The top of a delivery robot is an arch from column to column, and this shell is its upper and outer skin, with an emergency stop in it. From the middle of the steel crossbar's top: four M4 studs point up, 140 mm to each side, 38 mm ahead and behind, from posts that end at 40 mm. The posts are screwed into the shell first, and M4 screws from under the crossbar then hold them. M4 threads face outward at ±229.5 mm, 60 mm down. The column covers end 72 mm down, 140 mm deep and with outer faces at ±232.8 mm. A lining closes the arch from below, along an upturned U with its top at 25.6 mm, corners of 49.6 mm radius, and legs at ±202.2 mm at the foot that lean in by 3° on the way up. The button has a 22 mm threaded body, suits panels up to 5 mm thick and reaches 47 mm below the panel's front. Guests may push the arch's front with 100 N, 34 mm up, and staff slap the button. Indoors; 3,000 a year.

The button sets the height. It reaches 47 mm down, so I put the top 54 mm above the crossbar, which leaves 7 mm under its contacts. The 3 mm wall is within what the button can clamp, and it sits 92 mm to one side, between the middle and the posts, so the posts are near when someone slaps it.

The sides run down flush with the column covers and are held by one screw each. Four bosses reach down to the posts and hold brass inserts, 8 mm long, melted in: studs can be tightened in brass again and again. The bosses are about 11 mm across at their mouths, which leaves 2.7 mm of plastic round the insert's hole. A push on the front is shared by the posts and the two side screws, and that share is still to be tested.

The shell tapers upward by 0.7°, for the mould, and its edges are rounded to 14 mm for hands. There is a shallow recess in the top, on the other side of the middle from the button. PC-ABS takes knocks better than ABS.

CAD program (CadQuery, mm):

```python
"""Arch shell. The origin is at floor height, 1071 mm under the middle of the crossbar's top; x is across the robot, -y ahead."""

import math
import cadquery as cq

SIDES = (1, -1)  # the robot's left, its right
WALL = 3  # all shells
DRAFT = 1
LONG_DRAFT = 0.7  # deep draws, ribs and bosses
PIN_DRAFT = 0.5  # cored screw holes
SHUT_OFF = 3  # where a mould's cavity slides onto its core
BASE_X = 235
AXLE_Y = 30  # the columns' middle in the robot's own y; taken off again where the bosses are drawn, as the shell has it at y = 0
SLOT_TOP = 227
RIM_EDGE = 14
COLUMN_LOW, COLUMN_TOP, COLUMN_HALF = 356, 999, 70
COLUMN_OUT = BASE_X - (COLUMN_LOW - SLOT_TOP) * math.tan(math.radians(DRAFT))
COLUMN_SEAM = 202
ARCH_TOP = 1125
ARCH_SEAM = 1097
ARCH_R = 84
ARCH_SEAM_R = 50
ARCH_SCREW_Z, ARCH_BOSSES = 1011, [(s * 140, AXLE_Y + k * 38) for s in SIDES for k in SIDES]
INSERT_D, INSERT_L, INSERT_BOSS = 5.6, 8, 11.4  # the hole of an M4 heat-set insert, whose knurl is 6.3
RECESS_X, RECESS_L, RECESS_W = -118, 70, 44
STOP_X = 92
UPRIGHT_TOP = 1068
CROSSBAR_T = 3
FAR = 600


def tan(degrees):
    return math.tan(math.radians(degrees))


ARCH_POST_H = 40
ARCH_SEAT = UPRIGHT_TOP + CROSSBAR_T + ARCH_POST_H


def arch_front(half, top, r, low, depth, inset=0, lean=LONG_DRAFT):
    """An upturned U that is 2 x half wide at the column's top seam, set in by inset and drawn out to depth both ways along y."""
    x = lambda z: half - inset / math.cos(math.radians(lean)) - (z - COLUMN_TOP) * tan(lean)
    top -= inset
    return (
        cq.Workplane("XZ")
        .polyline([(x(low), low), (x(top), top), (-x(top), top), (-x(low), low)])
        .close()
        .extrude(depth, both=True)
        .edges("|Y and >Z")
        .fillet(r - inset)
    )


def arch_shell_body(t):
    low = COLUMN_TOP - (10 if t else 0)
    half = lambda z: COLUMN_HALF - t - (z - COLUMN_TOP) * tan(LONG_DRAFT)
    side = (
        cq.Workplane("YZ")
        .polyline([(half(900), 900), (half(1200), 1200), (-half(1200), 1200), (-half(900), 900)])
        .close()
        .extrude(FAR, both=True)
    )
    return (
        arch_front(COLUMN_OUT, ARCH_TOP, ARCH_R, low, 100, t)
        .intersect(side)
        .faces("<Y or >Y")
        .edges()
        .filter(lambda e: e.Center().z > COLUMN_TOP + 1)
        .fillet(RIM_EDGE - t)
    )


def arch_opening():
    """The seam between shell and liner. Its legs lean, as both moulds shut along them"""
    return arch_front(COLUMN_SEAM + 0.6, ARCH_SEAM, ARCH_SEAM_R, COLUMN_TOP - 20, FAR, lean=SHUT_OFF)


def arch_recess():
    return (
        cq.Workplane("XY", origin=(RECESS_X, 0, ARCH_TOP + 0.1))
        .sketch()
        .rect(RECESS_L, RECESS_W)
        .vertices()
        .fillet(12)
        .finalize()
        .extrude(-1.1, taper=20)
    )


def boss_pegs(d, start, end, lean=0):
    """A peg at each boss, from start to end along z; its sides lean in by that angle on the way."""
    return (
        cq.Workplane("XY", origin=(0, 0, start))
        .pushPoints([(x, y - AXLE_Y) for x, y in ARCH_BOSSES])
        .circle(d / 2)
        .extrude(end - start, taper=lean)
    )


shell = arch_shell_body(0).cut(arch_shell_body(WALL)).cut(arch_opening())

# bosses for brass inserts
shell = (
    shell.union(boss_pegs(INSERT_BOSS, ARCH_TOP - 2, ARCH_SEAT, LONG_DRAFT))
    .cut(boss_pegs(INSERT_D, ARCH_SEAT, ARCH_SEAT + INSERT_L + 0.5))
    .cut(boss_pegs(INSERT_D - 0.4, ARCH_SEAT, ARCH_TOP - WALL, PIN_DRAFT))
)

shell = shell.cut(arch_recess())
shell = shell.cut(
    cq.Workplane("XY", origin=(STOP_X, 0, ARCH_TOP - WALL)).circle(22.3 / 2).extrude(WALL)
)  # 22 mm control, IEC 60947-5-1
shell = shell.cut(cq.Workplane("YZ").center(0, ARCH_SCREW_Z).circle(4.5 / 2).extrude(FAR, both=True))

result = shell
```
